5,000 a year: the piece that holds the battery down in a radio-controlled truck. The owner takes it off after every run, often with cold fingers and no tools.

The pack lies in a tray between two upright posts, 154 mm apart. It is 139 x 46 mm and 18 mm high, or up to 25 mm with other makes. The posts are 6 mm across at the tray's floor and taper to about 5.2 mm at the top. Spring clips of 1 mm wire pass through them, with their undersides 20.5 or 27.5 mm above the floor, to suit either pack. The clips draw out toward the middle of the truck, and need 33.5 mm clear from the post's axis.

In a hard landing or rollover the 220 g pack pushes up with about 17 N. Expect snow and -10 °C.

The clips leave 2.5 mm between pack and wire at either height, so the strap is 2.5 mm thick and nothing rattles. It drops over both posts through 6 mm holes, loose enough at their tapered tops to lift off in gloves.

It is 170 mm long, 32 mm wide in the middle and 14 mm at the ends. With 17 N spread along the pack, the middle bends with about 360 N mm. A plain section of 32 x 2.5 mm would see 11 MPa. The ridge on top makes it stiffer, but its crest lies farther out and is stretched to about 16 MPa, which is still low for nylon. I use PA6 without glass, since it may be bent by hand and should flex before it cracks.

A closed ridge, 1.5 mm high, stiffens the middle. It ends 34 mm from each post, so the clips can be drawn out over the flat ends. The underside is flat, and the mould parts there; one simple tool with no slides makes the strap.

The part in FreeCAD (millimetres):

```python
"""Battery strap."""

import math

import FreeCAD as App
import Part
from FreeCAD import Vector

DRAFT = 0.7
PACK_POST_X = 77
PACK_POST_D = 6
STRAP_THICK = 2.5


def both_sides(half):
    """An outline from one half of it, mirrored about the x axis; the third number is a corner's radius."""
    return [*half, *[(x, -y, r) for x, y, r in half[::-1]]]


def outline(points, z, inset=0):
    """A closed wire at height z with rounded corners, moved inward by inset."""
    corners = [Vector(x, y, z) for x, y, _ in points]
    arcs = []
    for i, p in enumerate(corners):
        r = points[i][2]
        u = (corners[i - 1] - p).normalize()
        v = (corners[(i + 1) % len(corners)] - p).normalize()
        b = (u + v).normalize()
        centre = p + b * (r / b.cross(u).Length)
        reach = (centre - p).dot(u)
        scale = (r - inset) / r
        arcs.append((
            centre + (p + u * reach - centre) * scale,
            centre - b * (r - inset),
            centre + (p + v * reach - centre) * scale,
        ))
    edges = []
    for i, (start, middle, end) in enumerate(arcs):
        edges.append(Part.Arc(start, middle, end).toShape())
        edges.append(Part.LineSegment(end, arcs[(i + 1) % len(arcs)][0]).toShape())
    return Part.Wire(edges)


def drafted(points, z0, z1, angle=DRAFT):
    """A solid from z0 to z1; its walls lean in toward z1, or out with a negative angle."""
    inset = (z1 - z0) * math.tan(math.radians(angle))
    return Part.makeLoft([outline(points, z0), outline(points, z1, inset)], True, True)


tip, end = PACK_POST_X + 8, PACK_POST_X - 34  # the ridge leaves room for the clips to draw out
strap = drafted(both_sides([(-tip, 7, 5), (-45, 16, 20), (45, 16, 20), (tip, 7, 5)]), 0, STRAP_THICK)

ridge, inside = [
    drafted(
        both_sides([
            (-end - grow, 8 + grow, 3 + grow),
            (-30, 13 + grow, 3 + grow),
            (30, 13 + grow, 3 + grow),
            (end + grow, 8 + grow, 3 + grow),
        ]),
        STRAP_THICK,
        STRAP_THICK + 1.5,
        angle,
    )
    for grow, angle in ((0, DRAFT), (-1.6, -DRAFT))
]
strap = strap.fuse(ridge.cut(inside)).removeSplitter()

for s in (1, -1):
    strap = strap.cut(Part.makeCylinder(PACK_POST_D / 2, STRAP_THICK + 2, Vector(s * PACK_POST_X, 0, -1)))

result = strap
Part.show(result)
```
